An 850 g survey camera is lifted into a drone through its belly on an adapter, which is then screwed up to a damped plate. About one common centre, the plate offers four M3 nuts on a rectangle 56 mm along the aircraft and 106 mm across it, and the camera has four M3 threads on a 60 mm square, over which the 2 mm plate has 6.5 mm holes for the screws' heads; the camera is 104 mm long and 96 mm wide, and its rearmost 14 mm steps down to let two cables rise. Everything must pass an opening 108 mm long and 116 mm wide, with a boss in each corner that leaves 87 mm free between them lengthwise and 98.6 mm across, and a landing reaches 3 g; 100 adapters are needed a year.

This is a flat adapter between two hole patterns, so laser-cut sheet is enough: the camera's button heads, 1.65 mm high, stand in the plate's holes. I choose 5052 aluminium, 2 mm thick.

- **Width.** The nuts are 106 mm apart across the aircraft and the opening is 116 mm wide. 114 mm leaves 1 mm a side to pass and 2.3 mm of metal outside each hole.
- **Length.** 76 mm ends exactly where the camera steps down, 38 mm behind the centre, so the cables rise past the edge. It also passes between the corner bosses, with 5.5 mm to spare at each end.
- **Middle.** A 46 x 92 mm window takes out metal that carries nothing. It leaves two strips 15 mm wide, which run almost straight from camera screw to plate screw.

At 3 g each screw carries 6.3 N over 23 mm. At a camera hole, where 11.6 mm of strip remains, that is 145 N mm / 7.7 mm³ = 19 MPa, a small part of the sheet's strength.

The model, in build123d:

```python
"""Camera carrier."""

from build123d import *

CLEAR = {2.2: 2.5, 3: 3.4, 4: 4.5}  # clearance holes
CARRIER, CARRIER_PITCH = (76, 114, 2), (56, 106)  # the camera comes out through the belly on it
CAMERA_PITCH = 60

length, width, thick = CARRIER
with BuildPart() as carrier:
    with BuildSketch():
        RectangleRounded(length, width, 5)
        for pitch in (CARRIER_PITCH, (CAMERA_PITCH, CAMERA_PITCH)):
            with GridLocations(*pitch, 2, 2):
                Circle(CLEAR[3] / 2, mode=Mode.SUBTRACT)
        RectangleRounded(46, 92, 12, mode=Mode.SUBTRACT)
    extrude(amount=thick)

result = carrier.part
```
